- Holds two rubber blades in a floor squeegee and leads air and dirty water to a hose. 2,000 needed a year.
- Datum: floor below the robot's middle; x right, y forward, z up, in mm.
- Housing above: underside at z 50. Its inner walls are arcs about (0, 212) with R527 at the rear and about (0, 754) with R1003 at the front; inner half length 271.
- Blades 4 thick and 44 high stand on the floor against these walls. Holes 11 x 5, from z 15.5, lie at ±7°, ±14°, ±21° (rear) and ±4°, ±12° (front). The housing is notched behind them.
- M6 screws come down at (±36, -296), (±124, -272), (±178, -258).
- A 32 mm hose joins at (0, -274), above a 33 mm hole in the housing, at z 84.
- 18 L/s of air must pass along the floor at 12 m/s or more. The squeegee can settle 2.5 mm.
- Detergent, grit.

Air speed sets the height. With the belly 11 mm off the floor and 58 mm between the blades, air from both sides runs at 0.018/(2 x 0.011 x 0.058) = 14 m/s. After settling by 2.5 mm, 8.5 mm stays clear.

The piece is an open trough with 2.8 mm walls, injection moulded in glass-filled nylon for stiffness over its 532 mm. Its long sides follow the blades' arcs and back them against the housing. The gap there is 527 - 523 = 4 mm, a blade's own thickness, so the pegs hold the blades, not a squeeze. Ten pegs, 10 x 4 mm, pass through the blades into the notches, so a blade cannot pull out.

Six bosses rise to the housing's underside and take heat-set M6 inserts. A 2.5 mm web closes each boss below its insert, so no air leaks through.

The hose stub is moulded on. It tapers from 32.5 to about 31 mm, which is draft and also a lead for the hose, and its foot has a 1.5 mm radius. Above the housing, where the hose sits, it is under 31.8 mm, so a 32 mm hose needs a clip to seal and stay on.

The part in build123d (millimetres):

```python
"""Squeegee channel. It holds both blades in the housing, and keeps the air fast on its way along the floor to the hose."""

import functools
import math
from build123d import *

def both(*points):
    """Each point and its mirror image in x."""
    return [(s * p[0], *p[1:]) for p in points for s in (-1, 1)]


DRAFT = 1
ROOT = 1.5
SQ_REAR = (-318, 530)
SQ_FRONT = (-246, 1000)
SQ_Z = (15, 53)
SQ_WALL = 3
BLADE_T = 4
BLADE_HALF = 266
CHANNEL_TOP = 38
THROAT = 11
REAR_PEGS = (-21, -14, -7, 7, 14, 21)
FRONT_PEGS = (-12, -4, 4, 12)
GRIPS, KNOBS, STUDS = both((36, -296)), both((124, -272)), both((178, -258))
TOWER_TOP = 84
STUB_AT = (0, -274)
CUT, KEEP = Mode.SUBTRACT, Mode.INTERSECT


def flat(z):
    return Plane.XY.offset(z)


def discs(plane, d, points=((0, 0),)):
    with BuildSketch(plane) as sketch:
        with Locations(*points):
            Circle(d / 2)
    return sketch.sketch


def pads(plane, w, h, r=0, points=((0, 0),)):
    with BuildSketch(plane) as sketch:
        with Locations(*points):
            RectangleRounded(w, h, r) if r else Rectangle(w, h)
    return sketch.sketch


def level_edges(piece, z):
    """The edges that lie flat at that height."""
    return piece.edges().filter_by(lambda edge: all(abs((edge @ u).Z - z) < 0.01 for u in (0, 0.3, 0.6, 1)))


def rims(piece, z, d, points):
    """The round edges of that diameter, or near it, about those points."""
    return level_edges(piece, z).filter_by(GeomType.CIRCLE).filter_by(lambda edge: abs(2 * edge.radius - d) < 1 and any(math.dist(tuple(edge.arc_center)[:2], p) < 0.01 for p in points))


def crescent(z, inset, half, corner):
    with BuildSketch(flat(z)) as sketch:
        with Locations((0, sum(SQ_REAR))):
            Circle(SQ_REAR[1] - inset)
        with Locations((0, sum(SQ_FRONT))):
            Circle(SQ_FRONT[1] + inset, mode=CUT)
        with Locations((0, -260)):
            Rectangle(2 * half, 160, mode=KEEP)
        fillet(sketch.vertices(), corner)
    return sketch.sketch


def radial(arc, angles, inset, z, w, h, deep, draft=2):
    """Blocks square to an arc, w wide and h high from z, centred inset inside it; they narrow upward, as draft."""
    with BuildPart() as blocks:
        for a in angles:
            extrude(pads(Plane(Pos(0, sum(arc), z) * Rot(0, 0, a) * Pos(0, inset - arc[1])), w, deep), h, taper=draft)
    return blocks.part


CHANNEL_INSET, CHANNEL_WALL, PEG_Z, PEG_H = SQ_WALL + BLADE_T, 2.8, SQ_Z[0] + 1, 4


@functools.cache
def channel_body(wall):
    """An open trough; its belly hangs low between the blades."""
    with BuildPart() as body:
        extrude(crescent(PEG_Z, CHANNEL_INSET + wall, BLADE_HALF - wall, 4 - wall), CHANNEL_TOP - PEG_Z + wall, taper=0.55 - wall / 2.5)
        loft([crescent(z, CHANNEL_INSET + wall + inset, BLADE_HALF - wall - inset, 4 - wall) for z, inset in ((PEG_Z, 0), (THROAT + wall, 2))])
    return body.part


def hose_stub():
    """For 32 mm hose; its foot blends into the channel's floor."""
    floor, d = THROAT + CHANNEL_WALL - 0.1, 32.5
    with BuildPart() as stub:
        extrude(discs(flat(floor), d), TOWER_TOP - floor, taper=0.55)
        extrude(discs(flat(floor), d + 2 * ROOT + 0.4), -0.5)
        fillet(rims(stub, floor, d, [(0, 0)]).sort_by(SortBy.RADIUS)[0], ROOT)
    return stub.part


bosses, seat = GRIPS + KNOBS + STUDS, SQ_Z[1] - SQ_WALL
with BuildPart() as channel:
    add(channel_body(0))
    add(radial(SQ_REAR, REAR_PEGS, 4.5, PEG_Z, 10, PEG_H, 8))
    add(radial(SQ_FRONT, FRONT_PEGS, -4.5, PEG_Z, 10, PEG_H, 8))
    add(channel_body(CHANNEL_WALL), mode=CUT)
    with Locations(STUB_AT):
        add(hose_stub())
    extrude(discs(flat(THROAT), 27.5, [STUB_AT]), TOWER_TOP - THROAT, taper=0.55, mode=CUT)
    extrude(discs(flat(THROAT + 1), 15, bosses), seat - THROAT - 1, taper=0.55)
    fillet(rims(channel, THROAT + CHANNEL_WALL, 15, bosses), ROOT)
    extrude(discs(flat(seat), 8.1, bosses), -12, taper=0.52, mode=CUT)
    extrude(discs(flat(THROAT), 9.5, bosses), seat - THROAT - 14.5, taper=DRAFT, mode=CUT)

result = channel.part
```
